This gear ends a toy's gear train and drives the crankshaft through a slipping clutch. A nylon plate is fixed on the shaft, a 3 mm hexagon. Measured from the plate's face, its round sleeve, 5.4 mm across, reaches to 2.4 mm; the gear runs and slides on it. The plate is 14 mm across and will be hollowed to match whatever face you give the gear.

A spring 5.4 mm across, 18.2 mm long when free and of 3.3 N/mm, pushes the gear against the plate from a stop at 16 mm. The driving pinion is nylon, with 10 teeth of module 0.5, 20°, shifted +0.3, at 11.5 mm centres, and spans -0.2 to 4.2 mm. Walking takes 0.07 N m. The clutch must let go well below the motor's 0.4 N m, even when its grease is gone. Make 100,000 a year.

At 11.5 mm centres the wheel has 36 teeth, shifted -0.3. Acetal suits it, since pinion, plate and sleeve are all nylon.

Six face teeth, 0.6 mm high, stand at a mean radius of 5.4 mm. As they ride out, the spring is 12.0 mm long and gives 3.3 × 6.2 = 20 N. With 30° flanks and greased friction of 0.15 that is 20 × tan 38.5° × 5.4 = 86 mN m, plus some drag, so it walks. Dry, at 0.3, it is still far below 0.4 N m. Flanks of 60° would hold about 0.46 N m dry and never slip.

The wheel is 3.3 mm wide. A 5.5 mm bore runs on the sleeve for 2.3 mm. Beyond it a 0.9 mm web closes in to 3.9 mm, which clears the hexagon's corners and gives the spring a full seat. The gate sits in a well 0.5 mm deep.

The part in CadQuery (millimetres):

```python
"""Output gear. It turns and slides on the clutch plate's sleeve, clear of the hexagon; the spring presses its face teeth into that plate.

The plate's face, the brief's zero, lies at z = -12; z rises from it toward the spring."""

import math
import cadquery as cq

DRAFT = 0.7
PLAY, JOURNAL = 0.2, 0.1  # general clearance, and that of the greased bearings which set a gear's mesh
MODULE, SHIFT, BACKLASH = 0.5, 0.3, 0.1
STAGES = [(8, 28), (10, 30), (10, 32), (10, 36)]  # pinion and wheel, from the motor on: 121 to 1
WHEEL_X = [(-0.4, -2.6), (-3, -5.2), (-5.6, -7.8), (-8.6, -11.9)]
GATE_WELL, GATE_R = (2.4, 0.5), [4, 4, 4, 5]  # in each wheel's face: across and deep, and how far from its axis
SHAFT_AF = 3
CLUTCH_SLEEVE = (5.4, -9.6)
CLUTCH_TEETH, CLUTCH_TOOTH, CLUTCH_RING, CLUTCH_FLANK = 6, (3, 0.6), (4.2, 6.6), 30  # each tooth: wide and high; between which radii


def cosd(angle):
    return math.cos(math.radians(angle))


def sind(angle):
    return math.sin(math.radians(angle))


def tand(angle):
    return math.tan(math.radians(angle))


def polar(r, angle):
    return (r * cosd(angle), r * sind(angle))


def toothed(plane, teeth, shift, backlash):
    """An involute gear of 20 degrees, with a tooth on the x axis."""
    pitch = MODULE * teeth / 2
    base, tip, root = pitch * cosd(20), pitch + MODULE * (1 + shift), pitch - MODULE * (1.25 - shift)

    def involute(r):
        angle = math.acos(base / r)
        return math.degrees(math.tan(angle) - angle)

    half = math.degrees((MODULE * (math.pi / 2 + 2 * shift * tand(20)) - backlash) / 2 / pitch) + involute(pitch)
    flank = [(r, half - involute(r)) for r in (base, (base + tip) / 2, tip)]
    outline = plane.moveTo(*polar(root, -half))
    for k in range(teeth):
        middle = 360 * k / teeth
        up, down = ([polar(r, middle + way * a) for r, a in flank] for way in (-1, 1))
        if k:
            outline = outline.lineTo(*polar(root, middle - half))
        outline = (
            outline.lineTo(*up[0])
            .threePointArc(up[1], up[2])
            .lineTo(*down[2])
            .threePointArc(down[1], down[0])
            .lineTo(*polar(root, middle + half))
        )
    return outline.close()


front, back = WHEEL_X[3]
gear = toothed(cq.Workplane("XY", origin=(0, 0, front)), STAGES[3][1], -SHIFT, BACKLASH).extrude(back - front)

# The well that keeps the gate's stub below the wheel's running face
across, deep = GATE_WELL
well = cq.Solid.makeCone(
    across / 2, across / 2 - deep * tand(DRAFT), deep, cq.Vector(GATE_R[3], 0, front), cq.Vector(0, 0, -1)
)
gear = gear.cut(cq.Workplane(obj=well))

# The clutch's face teeth. Their flanks are so flat that they let go even when dry.
(wide, high), (inner, outer) = CLUTCH_TOOTH, CLUTCH_RING
foot, tip = wide / 2, wide / 2 - high / tand(CLUTCH_FLANK)
tooth = (
    cq.Workplane("YZ", origin=(inner, 0, 0))
    .polyline([(-foot, back), (foot, back), (tip, back - high), (-tip, back - high)])
    .close()
    .extrude(outer - inner)
)
for k in range(CLUTCH_TEETH):
    gear = gear.union(tooth.rotate((0, 0, 0), (0, 0, 1), 360 * k / CLUTCH_TEETH))

# The bore: clear of the hexagon, then the journal, with a chamfer of 0.3 at its mouth
shaft = (SHAFT_AF / cosd(30) + 2 * PLAY) / 2
journal, end = (CLUTCH_SLEEVE[0] + JOURNAL) / 2, CLUTCH_SLEEVE[1] + 0.1
bore = (
    cq.Workplane("XZ")
    .polyline([
        (0, front),
        (shaft, front),
        (shaft, end),
        (journal, end),
        (journal, back + 0.3),
        (journal + 0.3, back),
        (0, back),
    ])
    .close()
    .revolve(360, (0, 0, 0), (0, 1, 0))
)

result = gear.cut(bore)
```
